The shell of a hand brace's chuck is soft steel, but it has to push on a ring of hard balls. We want a separate part to take the balls' load and pass it to the shell.

Datum is the rear face of the shell's lip, on which the part rests. The lip's bore is 28.4 mm and the shell's bore behind it is 34.9 mm. Thirty-one balls of 3.175 mm run on a 31.5 mm circle, their centres 2.6 mm behind the datum. They should bear at 20° to the axis, pushing forward and outward on your part, so that the cone behind them is centred. That cone's 28.2 mm barrel passes through the middle and turns relative to you. Hard hand tightening gives 4.2 kN along the axis. The balls are laid in grease, but some grit will come. Build quantity is 5,000 a year.

Each ball carries 4,200 / (31 × cos 20°) = 144 N on a tiny contact, so the surface must be hard and well shaped. A flat washer would give point contact and no centring. This one is blanked from O1 tool steel, hardened, ground flat, and then has its track ground in.

The track has a 1.7 mm radius against the ball's 1.59 mm, a close fit that spreads the load. It is 0.45 mm deep and open towards the bore: only its outer side rises, because the balls push outward. The grinding wheel can therefore come in from the middle.

The washer is 1.5 mm thick, with 1.05 mm under the track, backed all over by the shell's lip. Its 34.6 mm outside drops into the shell's bore, and its 28.6 mm hole clears the turning barrel by 0.2 mm all round.

The part in FreeCAD (millimetres):

```python
"""Thrust washer."""

import math

import FreeCAD as App
import Part
from FreeCAD import Vector

BALL_D = 3.175
WASHER_BORE = 28.6
WASHER_T = 1.5
TRACK_R = 1.7
TRACK_DEPTH = 0.45
TRACK_ANGLE = 20
CONE_D = 28.2
CONE_RIM_D = 34.6
TRACK_OFFSET = (TRACK_R - BALL_D / 2) * math.sin(math.radians(TRACK_ANGLE))  # between the middles of a ball and its track, radially
CHUCK_PCD = CONE_D + 2 * (TRACK_R - TRACK_OFFSET)
CUP_TRACK_D = CHUCK_PCD - 2 * TRACK_OFFSET
TRACK_RUN = math.sqrt(TRACK_R**2 - (TRACK_R - TRACK_DEPTH) ** 2)  # from the track's lowest point out to its edge

half_angle = math.asin(TRACK_RUN / TRACK_R) / 2
track_bottom = Vector(CUP_TRACK_D / 2, 0, WASHER_T - TRACK_DEPTH)
track_middle = track_bottom + Vector(TRACK_R * math.sin(half_angle), 0, TRACK_R * (1 - math.cos(half_angle)))
track_edge = Vector(CUP_TRACK_D / 2 + TRACK_RUN, 0, WASHER_T)

inner = Part.makePolygon([
    Vector(WASHER_BORE / 2, 0, 0),
    Vector(WASHER_BORE / 2, 0, WASHER_T - TRACK_DEPTH),
    track_bottom,
])
track = Part.Arc(track_bottom, track_middle, track_edge).toShape()
outer = Part.makePolygon([
    track_edge,
    Vector(CONE_RIM_D / 2, 0, WASHER_T),
    Vector(CONE_RIM_D / 2, 0, 0),
    Vector(WASHER_BORE / 2, 0, 0),
])
profile = Part.Face(Part.Wire(inner.Edges + [track] + outer.Edges))
washer = profile.revolve(Vector(0, 0, 0), Vector(0, 0, 1), 360)

result = washer
Part.show(result)
```
